An upright air cylinder pushes a plate down to strip sacks off a gripper. Your part keeps that plate from turning and takes its side load.

Datum: the cylinder's axis and its lower end face. The cylinder is an ISO 15552 type of 40 mm bore, 54 mm square. A 35 mm collar stands 21 mm out of that face, with four M6 threads, 16 mm deep, on a square of 38 mm round it. Two 12 mm steel rods rise from the plate, 46 mm to each side of the axis, and must slide through your part over a stroke of 100 mm. With the plate drawn up, its bar comes within 36 mm of the face.

The plate with its rods weighs 4 kg. When the arm swings, it pulls sideways with 40 N, up to 155 mm below your part. Powder dust, no regular oiling. 150 a year.

The part is a flat bridge, 54 x 124 x 20 mm: as wide as the cylinder, and long enough to leave 8 mm outside each guide hole. It is laser-cut from 6061 plate, then bored and reamed on the mill, where one set-up keeps the three bores parallel.

The middle bore of 35 mm sits on the cylinder's collar and centres the guides on the rod. Four M6 screws from below hold it.

The rods need dry bearings, so the outer holes are 16 mm and take flanged sintered bronze bushes, pressed in from below. At 20 mm the plate backs the whole sleeve, and with the screws' heads it takes 26 of the 36 mm below the face. The swing tilts the rods with 40 x 0.155 = 6 N m, 3 for each bush, or about 140 N at the upper end of its 22 mm; the lower end also bears the bush's 20 N share of the pull, 160 N in all. Cloth that catches on one side would add to that, and this is to be tested.

CAD program (CadQuery, mm):

```python
"""Guide yoke. Its underside lies on z = 0, so the cylinder's lower end face is at z = 20."""

import cadquery as cq

CLEAR = {3: 3.4, 4: 4.5, 5: 5.5, 6: 6.6, 8: 9, 10: 11, 12: 13.5, 16: 17.5, 20: 22}  # ISO 273, medium
LEAD_IN = 0.5
GUIDE_BUSH = (12, 16, 20, 2, 22)
PRESS_HOLES = 38
PRESS_COLLAR = (35, 21, 4)
YOKE = (54, 124, 20)
GUIDE_PITCH = 92

GUIDE_AT = [(0, -GUIDE_PITCH / 2), (0, GUIDE_PITCH / 2)]


def make_guide_yoke():
    return (
        cq.Workplane("XY")
        .box(*YOKE, centered=(True, True, False))
        .edges("|Z")
        .fillet(6)
        .faces(">Z")
        .workplane(origin=(0, 0, 0))
        .cskHole(PRESS_COLLAR[0], PRESS_COLLAR[0] + 2 * LEAD_IN, 90)
        .rarray(PRESS_HOLES, PRESS_HOLES, 2, 2)
        .hole(CLEAR[6])
        .faces("<Z")
        .workplane(origin=(0, 0, 0))
        .pushPoints(GUIDE_AT)
        .cskHole(GUIDE_BUSH[1], GUIDE_BUSH[1] + 2 * LEAD_IN, 90)
    )


result = make_guide_yoke()
```
